- Two of these anchor the rods that carry the hip end of a bed-top leg exerciser; one design should serve left and right. 600 a year.
- Datum: on the floor sheet, under the rod's axis, midway between the two fixing holes.
- The 12 mm rod runs level, its axis 8 mm above the sheet, and enters from the hip end. It has an M5 cross thread 12 mm toward the hip from the datum.
- The 2 mm floor sheet has clearance holes for M5 screws from below: two at 23 mm each way along the rod, 11 mm toward the machine's middle, and one under the rod's thread.
- A rubber foot's M5 screw also comes up through the sheet, 9 mm toward the foot end and 11 mm to the outside.
- Load: 225 N along the rod, and half of a 98 N leg, 76 mm beyond the mouth.
- Room: 19 mm inward, 21 mm outward, 35 mm up, 36 mm toward the hip.

A block sawn from aluminium flat bar, then drilled, reamed and tapped in a jig, is enough here. Nothing about it calls for a casting.

It measures 60 x 34 x 20 mm. The 12.1 mm bore runs right through, so the rod is held over nearly the full 60 mm against the overhanging load, and a chamfer at the hip end guides it in. A clearance hole from below lets an M5 screw reach the rod's own thread; that screw takes the 225 N along the rod.

Left and right need their threads on opposite sides of the rod. I drill all six M5 holes, mirrored about the bore, so one piece fits both sides. They run through the full height, which leaves no blind threads. Between thread and bore 2.4 mm of metal remains.

The model, in CadQuery:

```python
"""Rod socket."""

import cadquery as cq

SIDES = (-1, 1)
CLEAR = {2.5: 2.9, 3: 3.4, 4: 4.5, 5: 5.5, 6: 6.6}
TRAY_Z = 10
SHEET = 2
FLOOR = TRAY_Z + SHEET
FOOT_Y = 96
REAR_FOOT_X = 535
SOCKET, SOCKET_X = (60, 34, 20), 544
SOCKET_SCREWS, ROD_SCREW_X = ((-23, -11), (23, -11)), 556
HIP = (650, 20)
SUPPORT_D = 12
SUPPORT_Y = 85

FOOT_IN_SOCKET = (REAR_FOOT_X - SOCKET_X, FOOT_Y - SUPPORT_Y)
SOCKET_TAPS = [(x, s * y) for x, y in (*SOCKET_SCREWS, FOOT_IN_SOCKET) for s in SIDES]  # for either side

rod_screw = (
    cq.Workplane("XY", origin=(ROD_SCREW_X - SOCKET_X, 0, 0))
    .circle(CLEAR[5] / 2)
    .extrude(HIP[1] - FLOOR)
)

socket = (
    cq.Workplane("XY")
    .box(*SOCKET, centered=(True, True, False))
    .faces(">X")
    .workplane(origin=(0, 0, HIP[1] - FLOOR))
    .hole(SUPPORT_D + 0.1)
    # A chamfer at the mouth of a bore.
    .faces(">X")
    .edges("%CIRCLE")
    .chamfer(0.5)
    .faces(">Z")
    .workplane(origin=(0, 0, 0))
    .pushPoints(SOCKET_TAPS)
    .hole(5)
    .cut(rod_screw)
)

result = socket
```
